Needed: the first large wheel in a servo's gear train, 3,000 a year. It takes the motor's drive and passes it to a small pinion on the same axis. Heights count from the gearbox floor.

- Driver: 9 teeth, module 0.3, 20 degrees, profile shift +0.45, at 8.25 mm standard centres, covering heights −0.7 to 1.7. It gives up to 13 mN m stalled, about a third of that in rated running.
- The motor axis may stand 0.08 mm off its place, and the mesh must still turn freely.
- The pinion to be carried: 11 teeth, module 0.3, shift +0.45. Its lower end is turned down to 3.7 mm over the teeth, from height 0.2 to 1.3, and enters from above.
- A fixed post 7 mm across stands 10.8 mm from the axis.
- Other wheels turn above height 1.7.

At 8.25 mm centres the wheel has 2 x 8.25 / 0.3 − 9 = 46 teeth, with a shift of −0.45. It measures 14.10 mm over the tips and clears the post by 0.25 mm. Two more teeth would touch it.

The tooth force is only 13 / 1.35 = 9.6 N. On a 1 mm face the flank pressure is 474 x √(9.6 / 2.7 x 1.2) = 980 MPa stalled and about 570 in rated running. Quenched and tempered 42CrMo4 takes that, so the wheel skips hardening and its distortion.

I thin its teeth by 0.045 mm. With 0.015 off the driver, that covers the motor's 0.08 mm error at the flanks: 2 x 0.08 x tan 20° = 0.058. Full tips would fall short: they clear the driver's roots by 0.25 x 0.3 = 0.075 mm, so with the motor 0.08 mm too close they would touch by 0.005. I therefore take the tip diameter down from 14.13 to 14.10 mm, which leaves 0.01 mm of room.

The bore is broached to the pinion's own tooth form, 0.02 mm tight over the tips. Teeth carry the torque and the press only holds the pair together. A small countersink guides the pinion in. The plain disc is parted from bar and hobbed.

CAD program (CadQuery, mm):

```python
"""Wheel 1. Its underside is z = 0, and runs 0.3 above the gearbox floor."""

from math import acos, cos, pi, radians, sin, tan
import cadquery as cq


class Gear:
    def __init__(self, module, teeth, shift, angle=20, topped=0.0, backlash=0.015):
        self.module = module
        self.teeth = teeth
        self.shift = shift
        self.angle = angle
        self.topped = topped  # modules taken off the tips
        self.backlash = backlash  # taken off the teeth

    @property
    def pitch(self):
        return self.module * self.teeth

    @property
    def tip(self):
        return self.pitch + 2 * self.module * (1 + self.shift - self.topped)

    @property
    def root(self):
        return self.pitch - 2 * self.module * (1.25 - self.shift)


WHEEL_1 = Gear(0.3, 46, -0.45, topped=0.05, backlash=0.045)  # tips and flanks let the motor stand 0.08 off its place
PINION_1 = Gear(0.3, 11, 0.45, topped=0.05)
PRESS = 0.02
EDGE = 0.1


class CompoundGear:
    """A pinion whose teeth, turned down to a stub, are pressed through its wheel; the teeth carry the torque."""

    def __init__(self, pinion, wheel, stub_d, pilot, face):
        self.pinion = pinion
        self.wheel = wheel
        self.stub_d = stub_d
        self.pilot = pilot
        self.face = face


GEAR_1 = CompoundGear(PINION_1, WHEEL_1, stub_d=3.7, pilot=2.9, face=1)


def polar(r, angle):
    return r * cos(angle), r * sin(angle)


def teeth_outline(gear, tip=None):
    """Involute teeth, the first on +x; tip cuts them down to that diameter. The root lies inside the base circle."""
    pressure = radians(gear.angle)
    base, root, top = gear.pitch / 2 * cos(pressure), gear.root / 2, (tip or gear.tip) / 2
    thickness = gear.module * (pi / 2 + 2 * gear.shift * tan(pressure)) - gear.backlash
    radii = [base + (top - base) * (k / 4) ** 1.5 for k in range(5)]
    rolls = [acos(min(base / r, 1)) for r in radii]
    flank = [(r, thickness / gear.pitch + tan(pressure) - pressure - tan(a) + a) for r, a in zip(radii, rolls)]
    foot, head, step = flank[0][1], flank[-1][1], 2 * pi / gear.teeth
    outline = cq.Workplane("XY").moveTo(*polar(root, -foot))
    for middle in (k * step for k in range(gear.teeth)):
        outline = (
            outline
            .lineTo(*polar(base, middle - foot))
            .spline([polar(r, middle - half) for r, half in flank[1:]], includeCurrent=True)
            .threePointArc(polar(top, middle), polar(top, middle + head))
            .spline([polar(r, middle + half) for r, half in flank[-2::-1]], includeCurrent=True)
            .lineTo(*polar(root, middle + foot))
            .threePointArc(polar(root, middle + step / 2), polar(root, middle + step - foot))
        )
    return outline.close()


def stub_bore(gear):
    """The toothed bore of a wheel, tight on its pinion's stub."""
    return teeth_outline(gear.pinion, tip=gear.stub_d - PRESS)


gear = GEAR_1

result = (
    teeth_outline(gear.wheel)
    .extrude(gear.face)
    .faces(">Z")
    .workplane()
    .cskHole(gear.pilot, gear.stub_d + EDGE, 90)
    .cut(stub_bore(gear).extrude(gear.face))
)
```
